During first lessons a drone flies on a line, and this piece is where the line hooks on; the worst jerk is 430 N straight down, and the hook needs a hole of at least 18 mm. It sits under a 3 mm laminate plate whose front edge is 150 mm ahead of the centre; the plate has four M4 clearance holes 119 and 143 mm ahead, 11 mm to either side of the centre line, and a screw head 5.7 mm across and 1.7 mm high hangs down on that line at 141 mm. A box wall stands below the plate at 105 mm, the hook must clear the plate's edge, and 300 pieces are needed a year, for use outdoors.

The hook's hole has to lie beyond the plate's edge, so the jerk bends whatever carries it. A flat 5 mm blank of 6061, laser cut, does this without a bend or a weld. It is 34 mm wide and runs from 110 to 175 mm ahead of the centre. The 20 mm hole starts at 151 mm, just clear of the edge.

The hook pulls at the far side of that hole, 171 mm ahead, so the lever to the front screws is 28 mm and the moment 12 N m. At those screws the section is weakest: 34 mm less two 4.5 mm holes and the opening for the screw head leaves 19.3 mm. The stress there is 12,000 / (19.3 x 5² / 6) = 150 MPa, against a yield of about 275. The 7 mm opening lets the blank lie flat over the pillar's screw.

The part in FreeCAD (millimetres):

```python
"""Tether eye."""

import FreeCAD as App
import Part
from FreeCAD import Vector

M4_CLEAR = 4.5
POST_R = 141
EYE_W, EYE_T, EYE_FROM, EYE_TO, EYE_HOLE_D, EYE_HOLE_Y = 34, 5, -110, -175, 20, -161
EYE_SCREWS = [(side * 11, y) for y in (-119, -143) for side in (-1, 1)]

eye = Part.makeBox(EYE_W, EYE_FROM - EYE_TO, EYE_T, Vector(-EYE_W / 2, EYE_TO, 0))
corners = [e for e in eye.Edges if abs(e.CenterOfMass.z - EYE_T / 2) < 1e-6]
eye = eye.makeFillet(3, corners)

holes = [Part.makeCylinder(EYE_HOLE_D / 2, EYE_T, Vector(0, EYE_HOLE_Y, 0))]
holes += [Part.makeCylinder(M4_CLEAR / 2, EYE_T, Vector(x, y, 0)) for x, y in EYE_SCREWS]
holes.append(Part.makeCylinder(3.5, EYE_T, Vector(0, -POST_R, 0)))  # clears a screw's head
eye = eye.cut(holes)

result = eye
Part.show(result)
```
